- Closes the encoder at the rear of a servo motor and lets its lead out. IP65, about 100 °C, knocks in the post.
- Datum: bracket's rear face and motor axis, z rearward, x toward the cables. Sizes in mm.
- Bracket: 80 square with fluted corners; M2.5 threads at (35.5, -22) and quarter turns; M4 heads, 7 across and 4 high, at (35.5, 22) and quarter turns.
- Gasket: 1 thick, to be squeezed by 20%.
- Encoder: 22 high, reaching 35 from the axis.
- Lead: 6 thick, leaving along x but tilted 33 degrees toward the shaft. Its inner plug, 7.5 x 3.2, must pass through. A crimped sleeve, 10 across and 6 long, must stop a push here.
- A lid, 23 x 16.2 on its seat and 3.5 thick, holds the sleeve from outside with two 2.2 x 9.5 screws, 18.4 apart.
- Room: 40 to the rear, 60 from the axis.
- 60,000 a year.

A closed box with a sloping outlet suits moulding. PBT with 30% glass, V0, bears the heat. The walls are mostly 2.4 mm, with 1 degree of draft from the rim.

The outline follows the bracket, 0.2 mm inside it. The back rises from 23.3 mm at the edge to 27 mm in the middle, leaving 2.6 mm over the encoder there. Four stops 0.8 mm high land on the bracket, so the screws can't crush the 1 mm gasket further. Notches 6.5 mm high clear the M4 heads.

On the cable side a wedge grows out, with its seat square to the lead. A 10.2 mm pocket, 6.2 mm deep, takes the sleeve. Behind it the way narrows to 8.5 mm: wide enough for the plug, too narrow for the sleeve, so a push stops there. These holes and the lid's two 1.75 mm pilots are drilled after moulding, because they lie at 33 degrees to the bracket's face and would need a slide in the mould.

CAD program (CadQuery, mm):

```python
"""Cover."""

import math
import cadquery as cq

CLEARANCE = {2.5: 2.9, 3: 3.4, 4: 4.5}
DRILL_POINT = 118
SIDE = 80
FLANK = 26  # from the middle of a side to the flute
LOBE_R = 4
FLUTE_R = 6.5
LOBE_SCREW = (35.5, 22)  # a screw in each lobe: M4 for the bracket, M2.5 for the cover
NOTCH_W = 8.4
PILOT_HOLE_D = 1.75
GASKET_GAP = 0.8
COVER_STOP_D = 4.5
COVER_INSET, COVER_WALL, MOULD_DRAFT = 0.2, 2.4, 1
SHUT_OFF = 4  # draft at the edge of a window, where the mould's halves shut on each other
ROOM_CORNER_R, ROOM_EDGE_R = 1.7, COVER_WALL / 2
COVER_SHOULDER, COVER_CROWN, CONE_R, CROWN_R, COVER_EDGE_R = 23.3, 27, 37.5, 23, 0.8
CROWN_BLEND_R, WEDGE_EDGE_R = 12, 0.6
COVER_NOTCH_H = 6.5
COVER_SCREW_D = 2.5
COVER_BOSS_R, LOBE_CORE_D, LOBE_CORE_AT = 4.2, 5.6, (34.9, 21.4)
WEDGE_W, WEDGE_RIDGE, WEDGE_HEEL, WEDGE_SLOPE = 23, (50.5, 15), 44.3, 33
WEDGE_FOOT_W = WEDGE_W + 0.4
WEDGE_ROOM_W, WEDGE_ROOM_R, WEDGE_SILL = 12.8, 1, 41
LID_H, LID_L, LID_LEAD_AT, LID_SCREW_Y, LID_SCREW_L = 3.5, 14.2, 8.6, 9.2, 9.5
LID_PILOT_L = LID_SCREW_L - LID_H + 1
FERRULE_D, FERRULE_L, FERRULE_PLAY = 10, 6, 0.2  # crimped on the jacket: the lid stops a pull, its seat in the cover a push
LEAD_WAY_D, LEAD_WAY_L = 8.5, 14  # lets the encoder lead's plug through


def slope(degrees):
    return math.tan(math.radians(degrees))


def pinwheel(x, y):
    """A place, and the three that quarter turns bring it to."""
    return [(x, y), (-y, x), (-x, -y), (y, -x)]


LOBES_B = pinwheel(LOBE_SCREW[0], -LOBE_SCREW[1])  # the cover's screws
LID_SCREWS = [(0, LID_SCREW_Y), (0, -LID_SCREW_Y)]
LID_NORMAL = cq.Vector(math.cos(math.radians(WEDGE_SLOPE)), 0, -math.sin(math.radians(WEDGE_SLOPE)))
LID_DOWN = cq.Vector(LID_NORMAL.z, 0, -LID_NORMAL.x)
LID_SEAT = cq.Plane(
    origin=cq.Vector(WEDGE_RIDGE[0], 0, WEDGE_RIDGE[1]) + LID_DOWN * (LID_L - LID_LEAD_AT) - LID_NORMAL * LID_H,
    xDir=LID_DOWN,
    normal=LID_NORMAL,
)
ROOF_SLOPE = math.degrees(math.atan2(WEDGE_RIDGE[0] - WEDGE_HEEL, COVER_CROWN - WEDGE_RIDGE[1]))
LID_TOP = LID_LEAD_AT - LID_L - LID_H / slope(WEDGE_SLOPE + ROOF_SLOPE)  # where the roof meets the seat


def section(*points):
    """A closed section in the plane through the axis, from (radius, height) points."""
    return cq.Workplane("XZ").polyline(points).close()


def rounded(length, width, radius):
    return cq.Sketch().rect(length, width).vertices().fillet(radius)


def four_sides(z, steps):
    """A closed line of four like sides. Each step is a place and the radius of the arc to it, 0 for a straight."""
    line = cq.Workplane("XY", origin=(0, 0, z)).moveTo(*pinwheel(*steps[-1][0])[-1])
    for turn in range(4):
        for place, radius in steps:
            end = pinwheel(*place)[turn]
            line = line.radiusArc(end, radius) if radius else line.lineTo(*end)
    return line.close()


def outline(z=0, inset=0):
    """The fluted square."""
    side, flank, lobe = SIDE / 2 - inset, FLANK - inset, LOBE_R - inset
    return four_sides(z, [
        ((FLANK + FLUTE_R, -flank), FLUTE_R + inset),
        ((side - lobe, -flank), 0),
        ((side, lobe - flank), -lobe),
        ((side, flank - lobe), 0),
        ((side - lobe, flank), -lobe),
        ((FLANK + FLUTE_R, flank), 0),
    ])


def cover_notches(z):
    """The room round the heads of the bracket's screws."""
    r = NOTCH_W / 2
    middle = (LOBE_SCREW[0] - r + SIDE / 8, LOBE_SCREW[1] - r + SIDE / 8)
    return (
        cq.Workplane("XY", origin=(0, 0, z))
        .pushPoints(pinwheel(*middle))
        .placeSketch(rounded(SIDE / 4, SIDE / 4, r))
    )


def cover_room(z=0, more=0):
    """The inside of the cover's wall at its rim, or that much further in."""
    inset, boss = COVER_INSET + COVER_WALL + more, COVER_BOSS_R + more
    notch = NOTCH_W / 2 + COVER_WALL - 0.4 + more
    side, flute, corner = SIDE / 2 - inset, FLUTE_R + inset, ROOM_CORNER_R - more
    flute_at = FLANK + FLUTE_R
    screw_x, screw_y = LOBE_SCREW

    def flute_corner(x):
        """Where a corner's arc, centred at x, has its centre's y and its end on the flute."""
        y = flute_at - math.sqrt((flute + corner) ** 2 - (flute_at - x) ** 2)
        share = flute / (flute + corner)
        return y, (flute_at + (x - flute_at) * share, flute_at + (y - flute_at) * share)

    boss_y, boss_end = flute_corner(screw_x - boss - corner)
    notch_y, notch_end = flute_corner(screw_x - notch - corner)
    return four_sides(z, [
        ((boss_end[0], -boss_end[1]), flute),
        ((screw_x - boss, -boss_y), -corner),
        ((screw_x - boss, -screw_y), 0),
        ((screw_x, boss - screw_y), boss),
        ((side - corner, boss - screw_y), 0),
        ((side, boss - screw_y + corner), -corner),
        ((side, screw_y - notch - corner), 0),
        ((side - corner, screw_y - notch), -corner),
        ((screw_x, screw_y - notch), 0),
        ((screw_x - notch, screw_y), notch),
        ((screw_x - notch, notch_y), 0),
        (notch_end, -corner),
    ])


def cover_channel():
    """The room under the wedge's back."""
    length = SIDE / 2 - COVER_INSET - COVER_WALL
    return (
        cq.Workplane("XY", origin=(length / 2, 0, 0))
        .placeSketch(rounded(length, WEDGE_W - 2 * COVER_WALL, ROOM_CORNER_R))
        .extrude(COVER_CROWN - COVER_WALL, taper=MOULD_DRAFT)
        .edges(">Z")
        .fillet(ROOM_EDGE_R)
    )


def cover_hollow():
    """All that the mould's core forms inside the cover."""
    top, fall = COVER_CROWN - COVER_WALL, (COVER_CROWN - COVER_SHOULDER) / (CONE_R - CROWN_R)
    rim = cover_room().val()
    end = cover_room(COVER_CROWN, COVER_CROWN * slope(MOULD_DRAFT)).val()
    ceiling = section(
        (0, 0), (SIDE, 0), (SIDE, top - fall * (SIDE - CROWN_R)), (CROWN_R, top), (0, top)
    ).revolve(360, (0, 0, 0), (0, 1, 0))
    return (
        cq.Workplane(obj=cq.Solid.makeLoft([rim, end], True))
        .intersect(ceiling)
        .edges()
        .filter(lambda e: COVER_NOTCH_H < e.BoundingBox().zmin < top - 1)
        .fillet(ROOM_EDGE_R)
        .union(cover_channel())
    )


def wedge_hollow():
    """The room under the wedge's roof, which is open toward the shaft."""
    roof = WEDGE_HEEL - (COVER_WALL - 0.4) / math.cos(math.radians(ROOF_SLOPE))
    top = COVER_CROWN - COVER_WALL
    sides = cq.Workplane("XY").rect(2 * SIDE, WEDGE_ROOM_W + 0.4).extrude(COVER_CROWN, taper=MOULD_DRAFT)
    return (
        section(
            (WEDGE_SILL - 0.3, 0),
            (roof + COVER_CROWN * slope(ROOF_SLOPE), 0),
            (roof + COVER_WALL * slope(ROOF_SLOPE), top),
            (WEDGE_SILL + 0.2, top),
        )
        .extrude(WEDGE_W, both=True)
        .intersect(sides)
        .edges()
        .filter(lambda e: e.Center().z > 1)
        .fillet(WEDGE_ROOM_R)
    )


def notch_hollows():
    """The notches, each with a pocket in the lobe above it."""
    height = COVER_SHOULDER - COVER_WALL - COVER_NOTCH_H
    pockets = (
        cq.Workplane("XY", origin=(0, 0, COVER_NOTCH_H))
        .pushPoints(pinwheel(*LOBE_CORE_AT))
        .circle(LOBE_CORE_D / 2)
        .extrude(height, taper=math.degrees(math.atan(0.3 / height)))
        .edges(">Z")
        .fillet(ROOM_EDGE_R)
    )
    return pockets.union(cover_notches(GASKET_GAP).extrude(COVER_NOTCH_H - GASKET_GAP, taper=SHUT_OFF))


def wedge_sides():
    return cq.Workplane("XY").rect(2 * SIDE, WEDGE_FOOT_W).extrude(COVER_CROWN + 1, taper=MOULD_DRAFT)


def cover_wedge():
    foot, peak = LID_SEAT.toWorldCoords((LID_LEAD_AT, 0, 0)), LID_SEAT.toWorldCoords((LID_TOP, 0, 0))
    rim, top = SIDE / 2 - COVER_INSET, COVER_CROWN - 0.05  # its back runs out in the crown's blend
    return (
        section(
            (CROWN_R / 2, GASKET_GAP),
            (rim, GASKET_GAP),
            (foot.x, foot.z),
            (peak.x, peak.z),
            (WEDGE_HEEL, top),
            (CROWN_R / 2, top),
        )
        .extrude(WEDGE_W, both=True)
        .intersect(wedge_sides())
        .edges()
        .filter(lambda e: e.Center().z > peak.z + 1 and e.Center().x > CROWN_R)
        .fillet(WEDGE_EDGE_R)
    )


def cover_crown():
    fall = math.atan2(COVER_CROWN - COVER_SHOULDER, CONE_R - CROWN_R)
    blend = CROWN_BLEND_R * math.tan(fall / 2)
    return (
        cq.Workplane("XZ")
        .moveTo(0, COVER_SHOULDER)
        .lineTo(CONE_R, COVER_SHOULDER)
        .lineTo(CROWN_R + blend * math.cos(fall), COVER_CROWN - blend * math.sin(fall))
        .radiusArc((CROWN_R - blend, COVER_CROWN), -CROWN_BLEND_R)
        .lineTo(0, COVER_CROWN)
        .close()
        .revolve(360, (0, 0, 0), (0, 1, 0))
    )


def cover_moulding():
    # these stop the screws at a squeeze of 20% on the gasket
    stops = cq.Workplane("XY").pushPoints(LOBES_B).circle(COVER_STOP_D / 2).extrude(GASKET_GAP)
    screw_holes = (
        cq.Workplane("XY")
        .pushPoints(LOBES_B)
        .circle(CLEARANCE[COVER_SCREW_D] / 2 + 0.15)
        .extrude(COVER_SHOULDER, taper=math.degrees(math.atan(0.25 / COVER_SHOULDER)))
    )
    return (
        outline(GASKET_GAP, COVER_INSET)
        .extrude(COVER_SHOULDER - GASKET_GAP, taper=MOULD_DRAFT)
        .edges(">Z")
        .fillet(COVER_EDGE_R)
        .union(cover_crown())
        .union(cover_wedge())
        .union(stops)
        .cut(cover_hollow())
        .cut(wedge_hollow())
        .cut(notch_hollows())
        .cut(screw_holes)
    )


seat, depth = (FERRULE_D + FERRULE_PLAY) / 2, FERRULE_L + FERRULE_PLAY
drill_point = cq.Solid.makeCone(
    seat, 0, seat / slope(DRILL_POINT / 2), LID_SEAT.toWorldCoords((0, 0, -depth)), LID_NORMAL * -1
)
cover = (
    cover_moulding()
    .cut(cq.Workplane(LID_SEAT).circle(LEAD_WAY_D / 2).extrude(-LEAD_WAY_L))
    .cut(cq.Workplane(LID_SEAT).circle(seat).extrude(-depth))
    .cut(cq.Workplane(obj=drill_point))
    .cut(cq.Workplane(LID_SEAT).pushPoints(LID_SCREWS).circle(PILOT_HOLE_D / 2).extrude(-LID_PILOT_L))
)

result = cover
```
